The eye joins a damper's piston rod to the knee plate of a prosthetic knee. Its datum is the axis of a 5 mm pin, on which it turns 150 degrees in a slot 8.6 mm wide whose floor is 6.7 mm from that axis. A pressed bronze bush, 7 mm outside and 8 mm long, runs on the pin. The rod comes in square to the pin; its shoulder stops 13.5 mm from the datum, and beyond it an M4 x 0.5 stud stands out by 6 mm. The damper pushes with up to 2.7 kN and pulls with up to 2.1 kN at each step. 1,500 a year.

A fine M4 thread must hold a pull of 2.1 kN through millions of steps, so I choose 42CrMo4, milled from bar and blackened. The eye is 8 mm wide, as long as its bush, which leaves 0.3 mm on each side of the slot. Its outer radius is 6 mm: 0.7 mm clear of the slot's floor, with 2.5 mm of steel round the bush. There, 2.1 kN on two sections of 2.5 x 8 mm is about 52 MPa.

From the round the body tapers to 7.2 mm at the rod's shoulder, which still leaves 1.6 mm beside the thread. The thread is 7.2 mm deep, so the 6 mm stud never bottoms and the shoulder always seats. The drill's point stops about 0.45 mm short of the bush's seat, so the depth is held in a jig.

The model, in CadQuery:

```python
"""Rod eye."""

import math
import cadquery as cq

EYE_PIN = 5
EYE_BUSH = (EYE_PIN, 7, 8)
JIG_POINT = 118
LEAD = 0.3
DAMPER_EYE_R = 6
ROD_EYE = 4
ROD_EYE_L = 13.5
ROD_THREAD = 4
ROD_PITCH = 0.5
ROD_TAP = (7.2, 8.5)

# where the flank from the foot's corner touches the eye
foot = 3.6
touch = math.atan2(-ROD_EYE_L, foot) + math.acos(DAMPER_EYE_R / math.hypot(foot, ROD_EYE_L))
tx, tz = DAMPER_EYE_R * math.cos(touch), DAMPER_EYE_R * math.sin(touch)

eye = (
    cq.Workplane("XZ")
    .moveTo(-foot, -ROD_EYE_L)
    .lineTo(foot, -ROD_EYE_L)
    .lineTo(tx, tz)
    .threePointArc((0, DAMPER_EYE_R), (-tx, tz))
    .close()
    .extrude(ROD_EYE, both=True)
    .faces("<Z")
    .edges("|Y")
    .fillet(0.5)
)

# the bush's bore, with a lead-in at both ends
eye = eye.cut(cq.Workplane("XZ").circle(EYE_BUSH[1] / 2).extrude(ROD_EYE + 1, both=True))
eye = eye.faces("<Y or >Y").edges(cq.selectors.RadiusNthSelector(1)).chamfer(LEAD)

# the rod's tapped hole, which ends in the drill's point
drill_r = (ROD_THREAD - ROD_PITCH) / 2
tapped = (
    cq.Workplane("XZ", origin=(0, 0, -ROD_EYE_L))
    .polyline(
        [
            (0, -1),
            (ROD_THREAD / 2, -1),
            (ROD_THREAD / 2, ROD_TAP[0]),
            (drill_r, ROD_TAP[0]),
            (drill_r, ROD_TAP[1]),
            (0, ROD_TAP[1] + drill_r / math.tan(math.radians(JIG_POINT / 2))),
        ]
    )
    .close()
    .revolve(360, (0, 0, 0), (0, 1, 0))
)
eye = eye.cut(tapped)

result = eye
```
